- Drive wheel body for a toy robot weighing about 360 g, used on indoor floors.
- Datum: the shoulder of the drive shaft, distances measured outward along the axle.
- The shaft's end is 8.6 mm round with two flats 7 mm apart at the datum, and 6.9 mm long from there. Round and flats taper by 0.6 degrees a side toward the tip. It has a central hole for a 2.2 x 6 mm screw with a 7 mm washer head.
- A fixed gearbox neck, 12.4 mm across, ends 0.2 mm before the datum and takes the wheel's end thrust.
- A soft tyre, bore 53.8 mm, outside 60 mm, 8.1 mm wide, sits from 5.7 to 13.8 mm. It must stay on without glue.
- Torque up to 85 mN m; a child may pull the rim along the axle with 70 N.
- Two per robot: 120,000 a year.

The tyre has to hold by itself, so it is stretched over a 55 mm rim, 1.2 mm larger than its bore, and lies in a groove. The outer flange is 58.6 mm across, just inside the tread. The inner lip is 56.4 mm and sloped, so that the tyre can be pushed over it.

The hub is a 13 mm tube with a flatted socket that takes the torque. It reaches back to the gearbox neck. The screw's washer head clamps a 1.6 mm floor, at the bottom of a 9.8 mm well.

A rim pull bends the wheel's disc, so six 1 mm ribs join hub and rim behind a 1.6 mm web. This keeps the walls thin, where a solid wheel would sink and weigh more.

ABS is stiff enough and moulds cleanly on the visible face. The groove can't be drawn along the axle, so two slides form it.

The model, in build123d:

```python
"""Wheel. z runs outward along the axle from the robot's middle; the brief's datum, the shaft's shoulder, lies at z = 44.6 (HUB_IN)."""

from collections import namedtuple
from math import dist, radians, tan
from build123d import *

Z = (0, 0, 1)
CUT = Mode.SUBTRACT
WALL = 1.6
DRAFT = 1.0  # on shells
RIB_DRAFT = 0.6  # on ribs, bosses and bores
LEAD_IN = 0.3  # chamfer on what is put into or onto something
Screw = namedtuple("Screw", "d length head high pilot clear boss well")
SMALL = Screw(2.2, 6.5, 4.2, 1.83, 1.76, 2.4, 4.4, 4.6)
RIM_R = 27.5
WHEEL_IN, WHEEL_OUT, RIM_FLANGE_R = 50.3, 60, 29.3
RIM_LIP_R, RIM_LIP_T = 28.2, 1.2  # the tyre lies in the groove between flange and lip
HUB_IN, HUB_D, WEB_AT, SPOKES = 44.6, 13, 57, 6
WHEEL_STEM = (8.6, 7)
STEM_OUT = 51.5


def scaled(way, k):
    return tuple(k * v for v in way)


def dot(a, b):
    return sum(u * v for u, v in zip(a, b))


def step(a, way, k=1.0):
    return tuple(u + k * v for u, v in zip(a, way))


def grown(outline, by):
    """A polygon with each side moved outward."""
    turn = 1 if sum(a[0] * b[1] - a[1] * b[0] for a, b in zip(outline, [*outline[1:], outline[0]])) > 0 else -1
    normals = [(turn * (b[1] - a[1]) / dist(a, b), turn * (a[0] - b[0]) / dist(a, b)) for a, b in zip(outline, [*outline[1:], outline[0]])]
    return [step(p, step(m, n), by / (1 + dot(m, n))) for p, m, n in zip(outline, [normals[-1], *normals], normals)]


def rect(u0, u1, v0, v1):
    return [(u0, v0), (u1, v0), (u1, v1), (u0, v1)]


def prism(axis, outline, start, end, draft=RIB_DRAFT):
    """An outline at start, drawn along the axis to end; it widens on the way by the draft. The outline lies in the other two axes, in the order x, y, z."""
    k = axis.index(1)
    ends = ((outline, start), (grown(outline, abs(end - start) * tan(radians(draft))), end))
    wires = [Wire.make_polygon([(*p[:k], at, *p[k:]) for p in points]) for points, at in ends]
    return Solid.make_loft(wires, ruled=True) if draft else Solid.extrude(Face(wires[0]), scaled(axis, end - start))


def peg(axis, centre, d, start, end, draft=RIB_DRAFT):
    """A round boss, pin or bore that is d across at start and widens toward end by the draft."""
    k, length = axis.index(1), abs(end - start)
    base = Plane((*centre[:k], start, *centre[k:]), z_dir=scaled(axis, end - start))
    return Solid.make_cone(d / 2, d / 2 + length * tan(radians(draft)), length, base) if draft else Solid.make_cylinder(d / 2, length, base)


def flatted(d, flats, start, end, draft=RIB_DRAFT):
    """A round with two flats, along z."""
    return peg(Z, (0, 0), d, start, end, draft) & prism(Z, rect(-flats / 2, flats / 2, -d, d), start, end, draft)


def rims(part, *points):
    """The loops of edges, each round a flat face or a hole in one, that pass nearest to the points."""
    loops = [loop for face in part.faces().filter_by(GeomType.PLANE) for loop in face.wires()]
    return [edge for at in points for edge in min(loops, key=lambda loop: loop.distance_to(at)).edges()]


def stem(size, by, start, end, draft):
    """An end of the output shaft, with its flats across y."""
    return flatted(size[0] + by, size[1] + by, start, end, draft).rotate(Axis.Z, 90)


def wheel_recess():
    """The dish of the wheel's face, and the well of its screw."""
    return [peg(Z, (0, 0), 2 * RIM_R - 6, WEB_AT + WALL, WHEEL_OUT + 1, 35), peg(Z, (0, 0), HUB_D - 2 * WALL, STEM_OUT + WALL, WHEEL_OUT, RIB_DRAFT)]


with BuildPart() as room:
    add(peg(Z, (0, 0), 2 * (RIM_R - WALL) - 0.3, WEB_AT, WHEEL_IN - 2 * RIM_LIP_T, DRAFT))
    spoke = prism(Z, rect(HUB_D / 2 - 1, RIM_R, -0.5, 0.5), WHEEL_IN + 0.2, WEB_AT + 1)
    with PolarLocations(0, SPOKES):
        add(spoke, mode=CUT)
with BuildPart() as wheel:
    add(peg(Z, (0, 0), 2 * RIM_R, WHEEL_OUT - WALL, WHEEL_IN, 0))
    add(peg(Z, (0, 0), 2 * RIM_FLANGE_R, WHEEL_OUT - WALL, WHEEL_OUT, -15))
    add(peg(Z, (0, 0), 2 * RIM_LIP_R, WHEEL_IN, WHEEL_IN - RIM_LIP_T, -30))
    add(room.part, mode=CUT)
    add(peg(Z, (0, 0), HUB_D, HUB_IN, WEB_AT + 0.5))
    add(wheel_recess(), mode=CUT)
    add(stem(WHEEL_STEM, -0.05, STEM_OUT, HUB_IN - 1, RIB_DRAFT), mode=CUT)
    add(peg(Z, (0, 0), SMALL.clear, HUB_IN, WHEEL_OUT, 0), mode=CUT)
    chamfer(rims(wheel, (WHEEL_STEM[0] / 2, 0, HUB_IN)), LEAD_IN)

result = wheel.part
```
